The upper link of a robot arm joins the shoulder joint to the elbow joint, whose axes are 970 mm apart. Lengths are from the end of the shoulder's neck.

- Shoulder neck: skin 202 mm in diameter, socket 186 mm in bore and 20 mm deep. 16 radial M6 screws and a 6 mm dowel come in through its wall at mid-depth.
- Elbow neck: starts at 744 mm, skin 162 mm, socket 146 mm and 18 mm deep, with 12 radial M6 screws and a 6 mm dowel in the same manner.
- Both dowels lie on one line along the arm, each midway between two screws.
- Peak bending, from above or, as the arm swings, from the side: 1,534 N m at the shoulder, 841 N m at the elbow; twist up to 200 N m.
- Wires and an 8 mm hose run inside.
- Smooth outside, flush with both necks; light, as the shoulder carries it.
- Make 200 a year.

Bending comes from above and from the side, and wires need the middle, so the link is a round tube. Its ends must swell to 202 and 162 mm. Sand casting in A356 on a core gives those flares and a hollow inside in one piece, and patterns suit 200 a year.

Between the flares the tube is 124 mm outside with a 6 mm wall. Its section modulus is 62,600 mm³, so even the full shoulder peak gives only 25 MPa there. Twist adds under 2 MPa.

Each end is a turned spigot with a 10 mm wall, 0.5 mm shorter than its socket, so the shoulder seats first. The screw holes are tapped through that wall. The worst shoulder screw carries 4 x 1,534 / (16 x 0.186) = 2.1 kN. One reamed dowel hole per end clocks the joints. Inside, the core widens smoothly toward both ends, so wires meet no step. Toward the elbow it widens sooner than the skin: about 630 mm along, the wall thins to 4.4 mm, then grows to 18 mm at the neck. The thin place has a section modulus of about 52,000 mm³, so the full shoulder peak would give 30 MPa there.

CAD program (FreeCAD, mm):

```python
"""Upper arm."""

import math
import FreeCAD as App
import Part
from FreeCAD import Vector

FIT = 0.03  # off the radius of a spigot
LEAD = 0.5  # lead-in chamfer
DOWEL = 6
UPPER_ARM = 970
BAND_SEAT = 1


class Joint:
    """One size of joint. z runs from the output end to the cap; the neck points along x, and the housing swells toward -x."""

    def __init__(self, radius, neck_r, neck_end, socket_wall, spigot_wall, radial):
        self.radius = radius
        self.neck_r = neck_r
        self.neck_end = neck_end
        self.socket_wall = socket_wall
        self.spigot_wall = spigot_wall
        self.radial = radial  # screws of the neck: thread, count, length

    band_w = property(lambda j: j.neck_end - j.radius - 2)
    band_r = property(lambda j: j.neck_r - BAND_SEAT)
    socket_r = property(lambda j: j.band_r - j.socket_wall)


LARGE = Joint(radius=102, neck_r=101, neck_end=124, socket_wall=7, spigot_wall=10, radial=(6, 16, 16))
MEDIUM = Joint(radius=82, neck_r=81, neck_end=102, socket_wall=7, spigot_wall=10, radial=(6, 12, 16))
UPPER_TUBE = UPPER_ARM - LARGE.neck_end - MEDIUM.neck_end
UPPER_WALL = 6
UPPER_FLARES = ([(LARGE.neck_r, 8), (94, 28), (76, 60), (65, 105), (62, 170)], [(62, 580), (68, 660), (MEDIUM.neck_r, UPPER_TUBE - 12)])  # (radius, z)


def polar(radius, degrees, z=0):
    return Vector(radius * math.cos(math.radians(degrees)), radius * math.sin(math.radians(degrees)), z)


def spaced(count):
    """Angles of a screw circle, the first half a step from x."""
    return [(k + 0.5) * 360 / count for k in range(count)]


def radial_places(j, radius, z):
    """Places of the radial screws of a neck, looking outward."""
    return [(polar(radius, a, z), polar(1, a)) for a in spaced(j.radial[1])]


def pin_place(radius, z, angle=0):
    """Place of a neck's dowel, between two of its screws."""
    return polar(radius, angle, z), polar(1, angle)


def drill(shape, places, diameter, depth):
    return shape.cut([Part.makeCylinder(diameter / 2, depth, origin, z_dir * -1) for origin, z_dir in places])


def drill_spigot(shape, j, z, pin_angle=0):
    shape = drill(shape, radial_places(j, j.socket_r, z), j.radial[0], j.spigot_wall + 1)
    return drill(shape, [pin_place(j.socket_r, z, pin_angle)], DOWEL, j.spigot_wall + 1)


def polyline(points):
    return Part.makePolygon([Vector(r, 0, z) for r, z in points]).Edges


def spline(points):
    """A curve through the points that starts and ends along z."""
    along = Vector(0, 0, 1)
    curve = Part.BSplineCurve()
    curve.interpolate(Points=[Vector(r, 0, z) for r, z in points], InitialTangent=along, FinalTangent=along)
    return [curve.toShape()]


def link_tube(flares, wall, start, end):
    """A tube that flares at both ends. start runs from the bore round its first end to the skin, end from the skin round the other."""
    first, second = flares
    lining = ([(r - wall * thick, z) for (r, z), thick in zip(first[2:], (1.25, 1.05, 1))], [(r - wall, z) for r, z in second[:2]])
    edges = polyline(start + [first[0]])
    edges += spline(first)
    edges += polyline([first[-1], second[0]])
    edges += spline(second)
    edges += polyline([second[-1]] + end)
    edges += spline(lining[1] + [end[-1]])
    edges += polyline([lining[0][-1], lining[1][0]])
    edges += spline([start[0]] + lining[0])
    return Part.Face(Part.Wire(edges)).revolve(Vector(0, 0, 0), Vector(0, 0, 1), 360)


def spigot(j, z, way):
    """The end of a link that enters the neck of j: from the skin at the shoulder z round to the bore."""
    fit, bore, tip = j.socket_r - FIT, j.socket_r - j.spigot_wall, z + way * (j.band_w - 0.5)
    return [(j.neck_r, z), (fit, z), (fit, tip - way * LEAD), (fit - LEAD, tip), (bore, tip), (bore, z - way * 16)]


arm = link_tube(UPPER_FLARES, UPPER_WALL, spigot(LARGE, 0, -1)[::-1], spigot(MEDIUM, UPPER_TUBE, 1))
for j, z in ((LARGE, -LARGE.band_w / 2), (MEDIUM, UPPER_TUBE + MEDIUM.band_w / 2)):
    arm = drill_spigot(arm, j, z)

result = arm
Part.show(result)
```
